Two upright rails in a panelboard carry the brackets for breakers and front panels. Design the rail.

- Datum: x = 0 is the face that the brackets lie on, x pointing outward; y = 0 is mid-length; z = 0 is the front of the two cross members that carry the rail.
- Brackets may sit at any of 22 rows, 35 mm apart from y = -367.5 to 367.5 mm. Their #10-32 screws come from outside at z = 92 mm. They touch the rail from z = 80 mm and run on forward past it.
- The cross members have #10-32 threads at x = 13 mm, y = ±262.5 and ±332.5 mm.
- Braces meet the inner face, with #10 screws from outside at y = ±332.5 mm, z = 54 mm.
- Nobody can reach the inner side once the bus is in.
- An electrician may push on a breaker at mid-length with 250 N. A compressor shakes the board.
- The rail is part of the earth path.
- 6,000 a year; our presses stop at half a metre.

The brackets run forward past the rail on its outer face, so nothing may stick out there at the top. That gives a Z section. The foot turns outward, where its screws can be reached from the front, and the upper flange turns inward. The rail is 112 mm high and 770 mm long, too long for the presses, so it is turret-punched and folded.

Every row has a #10-32 thread in an extruded collar that rises inward. The 2.5 mm sheet and its 2 mm collar give 4.5 mm of thread, more than a 3.2 mm nut, and no hand is needed behind. Bare zinc lets the screws carry the earth.

The push of 250 N on the 525 mm between cross members gives 250 x 525 / 4 = 32,800 N·mm. Even if only the 83 mm of web below the windows carried it, the bending stress would be 32,800 / (2.5 x 83² / 6) = 11 MPa.

The web has windows between the threads, and the upper flange is notched and pierced. The foot has a hole at every row, of which four meet the cross members.

The model, in CadQuery:

```python
"""Side rail. Pierced at every row; its outer face is x = 0."""

import cadquery as cq

ROW = 35  # pole pitch, the unit of the breaker space
UN10_32 = (4.83, 0.794)
CLEAR_10 = 5.6
COLLAR_H = {UN10_32: 2}  # of extruded holes, all that the sheet gives: 0.8 to 1 diameter of thread, more than a nut has
STEEL_T = 2.5
CROSS_Y = 8.5 * ROW
CROSS_TOP = 24
RAIL_TOP = 136
RAIL_ROWS = 22
RAIL_SCREW_Z = 116
RAIL_NOTCH, RAIL_WINDOW, RAIL_TAB_HOLE, RAIL_TAB_IN = (18, 10, 2), (16, 14, 1.5), 4.3, 18  # wide, deep or high, corner radius
FOOT, FOOT_SCREW = 24, 13  # reach of both flanges, and place of the foot's screws, from the outer face
BRACE_Z = 78

BRACE_Y = CROSS_Y + ROW

top = RAIL_TOP - CROSS_TOP
screw_z = RAIL_SCREW_Z - CROSS_TOP

# The section of bent sheet, with inner radius STEEL_T
rail = (
    cq.Workplane("XZ")
    .moveTo(FOOT, 0)
    .lineTo(STEEL_T, 0)
    .tangentArcPoint((-STEEL_T, 2 * STEEL_T), relative=False)
    .lineTo(-STEEL_T, top - 2 * STEEL_T)
    .tangentArcPoint((-2 * STEEL_T, top - STEEL_T), relative=False)
    .lineTo(-FOOT, top - STEEL_T)
    .lineTo(-FOOT, top)
    .lineTo(-2 * STEEL_T, top)
    .tangentArcPoint((0, top - 2 * STEEL_T), relative=False)
    .lineTo(0, 2 * STEEL_T)
    .tangentArcPoint((STEEL_T, STEEL_T), relative=False)
    .lineTo(FOOT, STEEL_T)
    .close()
    .extrude(RAIL_ROWS * ROW / 2, both=True)
)

# Top flange: notches and tab holes
notches = (
    cq.Workplane("XY", origin=(-FOOT, 0, top))
    .rarray(1, ROW, 1, RAIL_ROWS + 1)
    .rect(2 * RAIL_NOTCH[1], RAIL_NOTCH[0])
    .extrude(-STEEL_T)
    .edges("|Z")
    .fillet(RAIL_NOTCH[2])
)
tab_holes = (
    cq.Workplane("XY", origin=(-RAIL_TAB_IN, 0, top))
    .rarray(1, ROW, 1, RAIL_ROWS)
    .circle(RAIL_TAB_HOLE / 2)
    .extrude(-STEEL_T)
)
rail = rail.cut(notches).cut(tab_holes)

# Web: windows and brace holes
windows = (
    cq.Workplane("YZ", origin=(0, 0, screw_z - 2))
    .rarray(ROW, 1, RAIL_ROWS - 1, 1)
    .rect(RAIL_WINDOW[0], RAIL_WINDOW[1])
    .extrude(-STEEL_T)
    .edges("|X")
    .fillet(RAIL_WINDOW[2])
)
brace_holes = (
    cq.Workplane("YZ")
    .pushPoints([(BRACE_Y, BRACE_Z - CROSS_TOP), (-BRACE_Y, BRACE_Z - CROSS_TOP)])
    .circle(CLEAR_10 / 2)
    .extrude(-STEEL_T)
)
rail = rail.cut(windows).cut(brace_holes)

# The rims of the extruded holes, and their threads through sheet and collar
collars = (
    cq.Workplane("YZ", origin=(-STEEL_T, 0, screw_z))
    .rarray(ROW, 1, RAIL_ROWS, 1)
    .circle((UN10_32[0] + STEEL_T) / 2)
    .extrude(-COLLAR_H[UN10_32])
)
threads = (
    cq.Workplane("YZ", origin=(0, 0, screw_z))
    .rarray(ROW, 1, RAIL_ROWS, 1)
    .circle(UN10_32[0] / 2)
    .extrude(-(STEEL_T + COLLAR_H[UN10_32]))
)
rail = rail.union(collars).cut(threads)

# Foot flange: screw holes
foot_holes = (
    cq.Workplane("XY", origin=(FOOT_SCREW, 0, 0))
    .rarray(1, ROW, 1, RAIL_ROWS)
    .circle(CLEAR_10 / 2)
    .extrude(STEEL_T)
)
rail = rail.cut(foot_holes)

result = rail
```
